In each phase of a 10 kV switch, a conductor must lead from the incoming riser to the upper fixed contact, carrying 2.3 A in service but 12.5 kA for one second in a fault, with a 31 kA peak that pushes the phases, 200 mm apart, sideways with 0.85 N/mm. It is bolted to two post insulators with M10 threads: the first has an upright face, and from the centre of that face the second has its axis 175 mm back and its level top 190 mm up, where the 30 mm wide riser is clamped on as well. The contact's foot, with lips 30.2 mm apart, covers the front from 15 mm above the first thread to 65 mm below it, and an arcing fork takes an M6 screw 45 mm above; 450 a year.

A flat bar of 30 x 5 mm, bent once through 90°, reaches both insulators without a joint. At 12,500 / 150 = 83 A/mm² aluminium warms by 83² x 0.041 / 2.4 = 118 K in the second; 0.041 is its mean resistivity on the way up, against 0.032 at 20 °C. From 40 °C it thus reaches 158 °C, and a bare bar can stand 200 in a fault.

The fault pushes the bar edgeways, where it is stiff. Taken as a straight span of 365 mm, it sees 0.85 x 365² / 8 / 750 = 19 MPa. The bend adds some twist, and soft aluminium yields at about 30, so I use 6101-T6. That hard temper needs an easy bend: 12.5 mm inside, 2.5 times the thickness.

The lower end runs 65 mm past its hole so that the contact's whole foot lies on metal and its lips can hold the bar's edges. The upper end stops 15 mm past its hole. The holes are 11 mm for M10 and 6.6 mm for the fork. Rounded edges ease the electric field, and tin keeps the bolted faces from oxidising.

The model, in FreeCAD:

```python
"""Top bar."""

import FreeCAD as App
import Part
from FreeCAD import Vector

BAR_W, BAR_T, EDGE_R, BAR_HOLE, BAR_END = 30, 5, 1.2, 11, 15  # BAR_END: from the upper hole to the bar's end
HARD_BEND = 3  # radius of the bar's middle line, in thicknesses
CHEEK_Z = (400, 1780)
SEAT_Y = 450
INSULATOR_H = 130
LIVE_Y = SEAT_Y - INSULATOR_H
JAW_Z = 1720
TONGUE = (25, 65)
FORK_Z = 1765
BUS_Z = CHEEK_Z[1] + INSULATOR_H + BAR_T / 2
BUS_LAP_Y = 495
CLEAR = {4: 4.5, 5: 5.5, 6: 6.6, 8: 9, 10: 11, 12: 13.5, 16: 17.5}
THROUGH = 4000

X, Y, Z = Vector(1, 0, 0), Vector(0, 1, 0), Vector(0, 0, 1)


def drill(spot, axis, d):
    """Hole through all, both ways along an axis."""
    return Part.makeCylinder(d / 2, 2 * THROUGH, spot - axis * THROUGH, axis)


def rounded_section(centre, w, t, r):
    """Rounded rectangle, square to Z."""
    x, y = w / 2, t / 2
    edges = [
        Part.makeLine(Vector(-x + r, -y, 0), Vector(x - r, -y, 0)),
        Part.makeCircle(r, Vector(x - r, -y + r, 0), Z, 270, 360),
        Part.makeLine(Vector(x, -y + r, 0), Vector(x, y - r, 0)),
        Part.makeCircle(r, Vector(x - r, y - r, 0), Z, 0, 90),
        Part.makeLine(Vector(x - r, y, 0), Vector(-x + r, y, 0)),
        Part.makeCircle(r, Vector(-x + r, y - r, 0), Z, 90, 180),
        Part.makeLine(Vector(-x, y - r, 0), Vector(-x, -y + r, 0)),
        Part.makeCircle(r, Vector(-x + r, -y + r, 0), Z, 180, 270),
    ]
    return Part.Face(Part.Wire(edges)).translated(centre)


def bar(line, bend):
    """Round-edged bar, bent the flat way along a middle line that goes up Z, then along Y."""
    foot, corner, end = line
    radius = bend * BAR_T
    bend_start = corner - Z * radius
    bend_centre = bend_start + Y * radius

    section = rounded_section(foot, BAR_W, BAR_T, EDGE_R)
    upright = section.extrude(bend_start - foot)
    section = section.translated(bend_start - foot)
    elbow = section.revolve(bend_centre, -X, 90)
    section = section.rotated(bend_centre, -X, 90)
    arm = section.extrude(end - corner - Y * radius)
    return upright.multiFuse([elbow, arm]).removeSplitter()


TOP_BAR_LINE = [
    Vector(0, -BAR_T / 2, -TONGUE[1]),
    Vector(0, -BAR_T / 2, BUS_Z - JAW_Z),
    Vector(0, BUS_LAP_Y - LIVE_Y + BAR_END, BUS_Z - JAW_Z),
]


def make_top_bar():
    part = bar(TOP_BAR_LINE, HARD_BEND)
    part = part.cut(drill(Vector(0, 0, 0), Y, BAR_HOLE))
    part = part.cut(drill(Vector(0, 0, FORK_Z - JAW_Z), Y, CLEAR[6]))
    part = part.cut(drill(Vector(0, BUS_LAP_Y - LIVE_Y, 0), Z, BAR_HOLE))
    return part


result = make_top_bar()
Part.show(result)
```
